Job: hold the stepper that drives a robot's vertical screw by a short toothed belt, and let the belt be tensioned.

Datum: the motor's axis, at the mount's underside; y rearward, z up, in mm.

- Motor: NEMA 23, 56.4 square, 0.45 kg, standing above with its shaft down. Holes 5.1 across on a 47.14 square, for M4 screws with flange nuts under the mount; pilot 38.1 x 1.6. The shaft is 21 long from the motor's face and must reach z = -10.8 in the pulley's hub.
- Pulley: flanges 23 across, from z = -5 to 7.7. It is fixed to the shaft before the motor is mounted.
- The belt runs forward, 20.7 wide over both strands, between z = -3.2 and 5.9.
- A back plate's rear face lies at y = -57. Two M4 screws come through it at x = ±20, z = 5.
- The motor needs 2 of movement each way along y. Belt pull is 70 N forward.
- Room: x ±47, y up to 35. Between y = -44 and -36 stands the plate of the X carriage; the mount passes through its notch, which leaves x ±33 above z = -5.
- 300 a year.

The belt has to pass through the same height as the mount, so the mount is a fork: two arms reach forward to the back plate and the belt runs between them. It is milled from 6061-T6 in two set-ups; the threads in the arms' ends are drilled in a jig.

The gap of 26 mm clears the belt by 2.6 mm a side, and lets the mount pass over the 23 mm pulley that is already on the shaft. The plate is 10 mm thick. The shaft then reaches z = -11, just past the -10.8 required, so the motor can hardly stand higher. At 62 mm wide, the mount clears the notch in the carriage's plate by 2 mm a side.

The motor's holes are slots of 4.6 x 8.6 mm and the pilot's recess is 4 mm longer than wide, which gives 2 mm each way. Belt pull presses the arms against the back plate, so the two M4 screws, in threads 12 mm deep, carry mainly the overhung motor.

The part in FreeCAD (millimetres):

```python
"""Z motor mount. Its origin is under the motor's NEMA 23 face; the belt runs in its fork, and the motor slides back in the slots to tension it."""

import math

import FreeCAD as App
import Part
from FreeCAD import Vector

UP = Vector(0, 0, 1)
FRONT = Vector(0, -1, 0)
SIDES = (-1, 1)
PITCH = {3: 0.5, 4: 0.7, 5: 0.8, 6: 1.0, 8: 1.25}
MOTOR_PITCH = 47.14
MOTOR_PILOT = 38.1
PLATE_T = 10
Z_PLATE_Y = 486
SCREW_Y = 457
Z_SPAN = 96
BELT_WAY = 26
MOUNT_T = 10
MOUNT_W = 62
MOUNT_SCREW_X = 20
MOUNT_SLIDE = 2


def bore(places, way, d, depth):
    """Holes at each place, in a face that looks along way."""
    return [Part.makeCylinder(d / 2, depth, place, way * -1) for place in places]


def tap(places, way, size, depth):
    """A blind thread, drilled three pitches deeper."""
    return bore(places, way, size, depth) + bore(places, way, size - PITCH[size], depth + 3 * PITCH[size])


def window(place, length, width, radius, depth):
    solid = along_z(oblong(length, width, radius), -depth, 0)
    return solid.translated(place)


def outline(corners):
    """A face through corners (u, v) or (u, v, radius)."""
    points = [Vector(c[0], c[1], 0) for c in corners]
    bends = []
    for i, c in enumerate(corners):
        p = points[i]
        if len(c) > 2:
            a = (points[i - 1] - p).normalize()
            b = (points[(i + 1) % len(points)] - p).normalize()
            angle = a.getAngle(b) / 2
            reach = c[2] / math.tan(angle)
            middle = p + (a + b).normalize() * (c[2] / math.sin(angle) - c[2])
            bends.append((p + a * reach, middle, p + b * reach))
        else:
            bends.append((p,))
    edges = []
    for i, bend in enumerate(bends):
        if len(bend) > 1:
            edges.append(Part.Arc(*bend).toShape())
        edges.append(Part.LineSegment(bend[-1], bends[(i + 1) % len(bends)][0]).toShape())
    return Part.Face(Part.Wire(edges))


def along_z(face, z0, z1):
    return face.translated(UP * z0).extrude(UP * (z1 - z0))


def oblong(length, width, radius):
    return outline([(a * length / 2, b * width / 2, radius) for a, b in ((-1, -1), (1, -1), (1, 1), (-1, 1))])


def both_halves(half):
    """An outline that is symmetric about u = 0, from its right half."""
    return outline(half + [(-c[0], *c[1:]) for c in half[::-1] if c[0]])


def grid(along, across, z=0):
    return [Vector(a * along / 2, b * across / 2, z) for a in SIDES for b in SIDES]


MOTOR_HOLES = grid(MOTOR_PITCH, MOTOR_PITCH, MOUNT_T)
Z_REACH = Z_PLATE_Y - SCREW_Y

front, half, way = Z_REACH + PLATE_T - Z_SPAN, MOUNT_W / 2, BELT_WAY / 2
mount = along_z(both_halves([(way, way + MOUNT_SLIDE, way - 1), (way, front), (half, front), (half, half, 3)]), 0, MOUNT_T)
cuts = [window(Vector(0, 0, MOUNT_T), MOTOR_PILOT + 0.4, MOTOR_PILOT + 0.4 + 2 * MOUNT_SLIDE, MOTOR_PILOT / 2, 2)]
for hole in MOTOR_HOLES:
    cuts.append(window(hole, 4.6, 4.6 + 2 * MOUNT_SLIDE, 2.2, MOUNT_T))
cuts += tap([Vector(s * MOUNT_SCREW_X, front, MOUNT_T / 2) for s in SIDES], FRONT, 4, 12)
for cut in cuts:
    mount = mount.cut(cut)

result = mount.removeSplitter()
Part.show(result)
```
